Two cabinet doors each turn on a pin below and a pin above. All four should be the same piece, 1,600 a year.

- The lower pins stand in a 2 mm sheet and the upper ones in a 3 mm plate, both of 304 stainless with 6 mm holes.
- The door has plain polymer bushes: 6 mm bore, 10 mm long including a flange 1 mm thick and 12 mm across.
- The door's lower edge, on which the bush flange lies, must hang 2 mm above the sheet. Its upper edge then lies 2.5 mm below the plate.
- A door weighs about 2 kg. When it is pulled against its stop, the upper pin takes up to 300 N sideways.
- The pins are wetted daily and never greased.
- They must not turn or work loose.

A collar settles the height. It is 1 mm thick and, with the bush's 1 mm flange, holds the door 2 mm above the sheet. At 10 mm across it bears on most of that flange.

Above the collar the pin runs on for 10 mm, the full length of the bush. Below it a 2 mm spigot fills the hole in the sheet and is welded there; in the 3 mm plate it ends 1 mm short, which leaves a recess for the weld. Pin and spigot are both 5.92 mm, so they enter 6 mm holes with 0.08 mm of play.

The worst section is the upper pin's spigot, next to the collar. With 300 N at the middle of the length that the bush grips, 6.25 mm away, it sees 1,875 N mm / 20.4 mm³ = 92 MPa, under half the yield of 304.

The piece is turned from 304 bar, which welds to its neighbours and needs no coating. A 0.6 mm chamfer leads it into the bush.

CAD program (CadQuery, mm):

```python
"""Hinge pin."""

import cadquery as cq

BASE_T = 2
HINGE_PIN, HINGE_PIN_L, HINGE_COLLAR = 6, 11, 10

r, top = HINGE_PIN / 2 - 0.04, HINGE_PIN_L

collar = cq.Workplane("XY").circle(HINGE_COLLAR / 2).extrude(1)

pin = (
    cq.Workplane("XY", origin=(0, 0, -BASE_T))
    .circle(r)
    .extrude(BASE_T + top)
    .faces(">Z")
    .chamfer(0.6)
    .union(collar)
)

result = pin
```
